- The first long link of a robot arm, between the shoulder's bracket and the elbow's housing.
- Each neighbour has a round spigot 50.5 mm in diameter and 45 mm long. The spigots face each other on one line, and their root faces are 458 mm apart.
- Each spigot has an M3 thread on both sides, 24 mm from its root, on the horizontal diameter.
- Bending in the vertical plane: 244 Nm held, 430 Nm peak. Twist: 25 Nm held, 217 Nm peak when the turret swings the arm with this link upright. With the link level, the same 217 Nm bends it sideways.
- A 4 mm cable with its plug runs inside.
- When the arm folds, the next link stops 25° short of parallel. It swings in a plane beside this link's, 66 mm away from centre to centre.
- Outdoor use, wet. Every gram here loads the shoulder.
- 15 a year.

A round tube suits bending with some twist, slides over the spigots and hides the cable. Drawn 6061-T6 tube of 53.975 mm with a 1.6 mm wall is a stock size, so the link is only sawn to 458 mm, drilled and anodised.

Its bore is 50.775 mm. That leaves 0.14 mm all round the spigot, a gap for adhesive along the full 45 mm.

The section modulus is 3,350 mm³, so the 430 Nm peak gives 128 MPa, about half of what the alloy yields at. The 217 Nm peak of twist gives 32 MPa of shear; both peaks at once come to an equivalent stress of 140 MPa, still about half. The tube weighs about 0.33 kg.

A 3.4 mm hole on each side, 24 mm from either end, takes an M3 screw that backs up the bond. These holes lie on the horizontal diameter, where vertical bending puts almost no stress on them. Sideways bending at 217 Nm puts 65 MPa there, and about three times that at a hole's edge, which is still below yield.

A folded link of the same diameter leaves at least 12 mm between the tubes.

CAD program (OpenSCAD, mm):

```openscad
// Lower tube. x runs along it from the shoulder's axis, so the tube begins at x = 66; z is horizontal, along the screws.

$fn = 96;

eps = 0.1;

CLEAR = 3.4;  // ISO 273 clearance hole, M3
LINK_LENGTH = 590;
TUBE_D = 53.975;  // 2 1/8 inch drawn tube
TUBE_WALL = 1.6;
SPIGOT_SCREW = 24;
ELBOW_CORNER = 66;

// Where the link's tube begins and ends, from its inner joint.
start = ELBOW_CORNER;
end = LINK_LENGTH - ELBOW_CORNER;

module ring(outer, bore, z0, z1) {
    translate([0, 0, z0])
        difference() {
            cylinder(d = outer, h = z1 - z0);
            translate([0, 0, -eps])
                cylinder(d = bore, h = z1 - z0 + 2 * eps);
        }
}

difference() {
    rotate([90, 0, 90])
        ring(TUBE_D, TUBE_D - 2 * TUBE_WALL, start, end);

    for (x = [start + SPIGOT_SCREW, end - SPIGOT_SCREW])
        translate([x, 0, 0])
            cylinder(d = CLEAR, h = 2 * TUBE_D, center = true);
}
```
